This piece closes a prosthetic hand's gear train, inner face 11 mm from the middle plane, and stands at z 14.3 on the wrist hub by an M2.5 screw at x 6, 10 mm off that plane. In x, z from the wrist's centre it takes 4 mm pins at (-27, 62), (18, 59), (-16.5, 57.3); a 10 by 6 mm needle bearing (540 N), starting 5.4 off the plane, at (-6.2, 45.7), with an 11.6 mm nut turning beyond 12.2; M2.5 post screws at (4, 47.8), (-18.5, 37); a reducer at (5.3, 36.1) with 7 mm pilot, 6.5 mm pinion bush and M2 screws at (11.2, 35.1), (-0.6, 37.1); a bracket's 2.5 mm dowels at (6.4, 28.4), (1.6, 29.2) and M2.5 screw at (3.2, 24.4); and 3 mm shell pegs at (-9.5, 59.3), (9, 52). A 17 mm motor at (-10.9, 25.6) must pass it; 1,500 a year.

The bores set the gears' centre distances, so the plate is milled from 6061 and bored, not cut from sheet.

- Most of it is 3 mm thick. The foot grows to 8.6 mm, because the hub's screw enters it 10 mm from the middle plane and needs metal on both sides.
- A 13.6 mm boss reaches in to 5.4 mm and holds the needle bearing over its full length, with 1.8 mm of wall. The seat sees 540 / (10 × 6) = 9 MPa.
- A 0.5 mm lip stops the bearing. Outside it, a recess 12.6 wide and 2.1 deep gives the turning nut about 0.3 mm of end clearance.
- The edge is hollowed to a 9.2 mm radius round the motor's axis, so the motor slides out with the plate in place.
- Post and reducer screws are countersunk, which keeps the outer face free for the gears that run along it.

CAD program (build123d, mm):

```python
"""Side plate."""

import math
from build123d import *

def polar(radius, angle, about=(0, 0)):
    return about[0] + radius * math.cos(math.radians(angle)), about[1] + radius * math.sin(math.radians(angle))


def bearing_of(a, b):
    return math.degrees(math.atan2(b[1] - a[1], b[0] - a[0]))


KNUCKLE = (-27, 62)
THUMB_PIVOT = (18, 59)
PIVOT_D = 4
SECTOR_GEAR, PINION_GEAR = (0.8, 55, -0.4), (0.8, 11, 0.4)  # module, teeth, shift
WHEEL_GEAR, FIRST_GEAR = (0.5, 47, -0.3), (0.5, 13, 0.3)
BELT_PITCH = 2.032
BELT_TEETH = 32
MOTOR_PULLEY_TEETH, LOCK_PULLEY_TEETH = 12, 14
PINION_WAY, REDUCER_WAY, MOTOR_WAY = -38, -40, 213  # each axis as seen from the one before
PINION_AXIS = polar(SECTOR_GEAR[0] * (SECTOR_GEAR[1] + PINION_GEAR[1]) / 2, PINION_WAY, KNUCKLE)
REDUCER_AXIS = polar(WHEEL_GEAR[0] * (WHEEL_GEAR[1] + FIRST_GEAR[1]) / 2, REDUCER_WAY, PINION_AXIS)
MOTOR_AXIS = polar(BELT_PITCH * (BELT_TEETH - (MOTOR_PULLEY_TEETH + LOCK_PULLEY_TEETH) / 2) / 2, MOTOR_WAY, REDUCER_AXIS)
REDUCER_PILOT = 7
FACE_SCREW_R = 6
NEEDLE_D = 10
NEEDLE_W = 6
NEEDLE_SEAT = NEEDLE_D - 0.02
PINION_BUSH_D = 6.5
BRACKET_WAY = -100
BRACKET_SCREW = (11.9, 0)
BRACKET_DOWELS = [(7.4, 2.4), (7.4, -2.4)]
BRACKET_DOWEL_D = 2.5
STOP_R = 11.5
STOP_WAY = -24
STOP_D = 4
PLATE_OUT, PLATE_IN, PLATE_BOSS = -14, -11, -5.4
FOOT_Z = 14.3
POSTS = [(4, 47.8), (-18.5, 37)]
FOOT_SCREWS = [(0.3, 11), (9, 8.5), (6, -10)]
PEGS, PEG_D = [(-9.5, 59.3), (9, 52)], 3
PLATE_OUTLINE = [(-1.5, FOOT_Z, 0), (8.5, FOOT_Z, 0), (13.5, 23, -5), (*REDUCER_AXIS, 9.6), (19, 46, -4), (*THUMB_PIVOT, 4), (2, 80, -20), (*KNUCKLE, 5), (-40, 39, -17.5), (*POSTS[1], 3.7), (*MOTOR_AXIS, -9.2)]
PLATE_FOOT_TOP, PLATE_BOSS_D, NUT_RECESS = 26.9, 13.6, (12.6, 2.1)


def wrapped(discs, grow=0.0):
    """The face inside a band that is drawn taut round the discs."""
    discs, runs, edges = [(x, y, r + grow) for x, y, r in discs], [], []
    for a, b in zip(discs, discs[1:] + discs[:1]):
        way = bearing_of(a, b) - math.degrees(math.acos((a[2] - b[2]) / math.dist(a[:2], b[:2])))
        runs.append((way, polar(a[2], way, a), polar(b[2], way, b)))
    for disc, (before, _, arrive), (after, leave, end) in zip(discs, runs[-1:] + runs, runs):
        turn = (after - before) % 360 if disc[2] > 0 else -((before - after) % 360)
        if disc[2]:
            edges.append(Edge.make_three_point_arc(arrive, polar(disc[2], before + turn / 2, disc), leave))
        edges.append(Edge.make_line(leave, end))
    return Face(Wire(edges))


def half_section(outside, inside=None):
    inside = inside or [(0, outside[0][1]), (0, outside[-1][1])]
    return Face(Wire.make_polygon([(r, 0, z) for r, z in outside + inside[::-1]]))


def side(y):
    """The plane of a side view at y: x to the thumb, its y up, its z toward the index side."""
    return Plane.XZ.offset(-y)


def near(point, y, turn=0):
    return Pos(point[0], y, point[1]) * Rot(90, 0, 0) * Rot(0, 0, turn)


def far(point, y, turn=0):
    return Pos(point[0], y, point[1]) * Rot(-90, 0, 0) * Rot(0, 0, -turn)


def led_in(d, depth, lead=0.3):
    """A hole with a lead-in, from z = 0 down: the tool for a reamed or bored seat."""
    return Solid.revolve(half_section([(d / 2, -depth), (d / 2, -lead), (d / 2 + lead, 0)]), 360, Axis.Z)


def drilled(d, depth, point_d):
    """A blind hole that ends in the point of its drill."""
    return Solid.revolve(Face(Wire.make_polygon([(0, 0, 0), (d / 2, 0, 0), (d / 2, 0, -depth), (point_d / 2, 0, -depth), (point_d / 2, 0, -depth - 0.6 * point_d), (0, 0, -depth - 0.9 * point_d)])), 360, Axis.Z)


STOP_PIN = polar(STOP_R, STOP_WAY, KNUCKLE)
REDUCER_SCREWS = [polar(FACE_SCREW_R, BRACKET_WAY + turn, REDUCER_AXIS) for turn in (90, -90)]
BRACKET_SPOTS = [polar(across, BRACKET_WAY + 90, polar(along, BRACKET_WAY, REDUCER_AXIS)) for along, across in (BRACKET_SCREW, *BRACKET_DOWELS)]
FOOT_TAP = 7
NEEDLE_LIP_D = 8
PILOT_DEPTH = 1.2


def plate_foot():
    with BuildSketch(mode=Mode.PRIVATE) as foot:
        with Locations((0, PLATE_FOOT_TOP)):
            Rectangle(40, 20, align=(Align.CENTER, Align.MAX))
        add(wrapped(PLATE_OUTLINE), mode=Mode.INTERSECT)
    return foot.sketch


with BuildPart() as plate:
    with BuildSketch(side(PLATE_IN)):
        add(plate_foot())
        with Locations(PINION_AXIS):
            Circle(PLATE_BOSS_D / 2)
    extrude(amount=PLATE_IN - PLATE_BOSS)
    extrude(side(PLATE_IN) * wrapped(PLATE_OUTLINE), PLATE_IN - PLATE_OUT)
    add([far(PINION_AXIS, PLATE_BOSS) * led_in(NEEDLE_SEAT, NEEDLE_W), far(REDUCER_AXIS, PLATE_IN) * led_in(REDUCER_PILOT, PILOT_DEPTH)], mode=Mode.SUBTRACT)
    add([far(spot, PLATE_IN) * led_in(d, 4) for spot, d in ((KNUCKLE, PIVOT_D), (THUMB_PIVOT, PIVOT_D), (STOP_PIN, STOP_D + 0.02))], mode=Mode.SUBTRACT)
    add([near(spot, PLATE_OUT) * led_in(d, 3) for spots, d in ((PEGS, PEG_D + 0.1), (BRACKET_SPOTS[1:], BRACKET_DOWEL_D - 0.02)) for spot in spots], mode=Mode.SUBTRACT)
    with Locations(near(PINION_AXIS, PLATE_OUT)):
        CounterBoreHole(NEEDLE_LIP_D / 2, NUT_RECESS[0] / 2, NUT_RECESS[1])  # the clutch's nut turns in the recess
    for spot, d in ((REDUCER_AXIS, PINION_BUSH_D), (BRACKET_SPOTS[0], 2.5)):
        with Locations(near(spot, PLATE_OUT)):
            Hole(d / 2)
    for spots, hole, head in ((POSTS, 2.7, 5.7), (REDUCER_SCREWS, 2.2, 4.6)):
        with Locations(*[near(spot, PLATE_OUT) for spot in spots]):
            CounterSinkHole(hole / 2, head / 2, counter_sink_angle=90)
    with Locations(Pos(*FOOT_SCREWS[2], FOOT_Z) * Rot(180, 0, 0)):
        add(drilled(2.5, FOOT_TAP, 2.05), mode=Mode.SUBTRACT)

result = plate.part
```
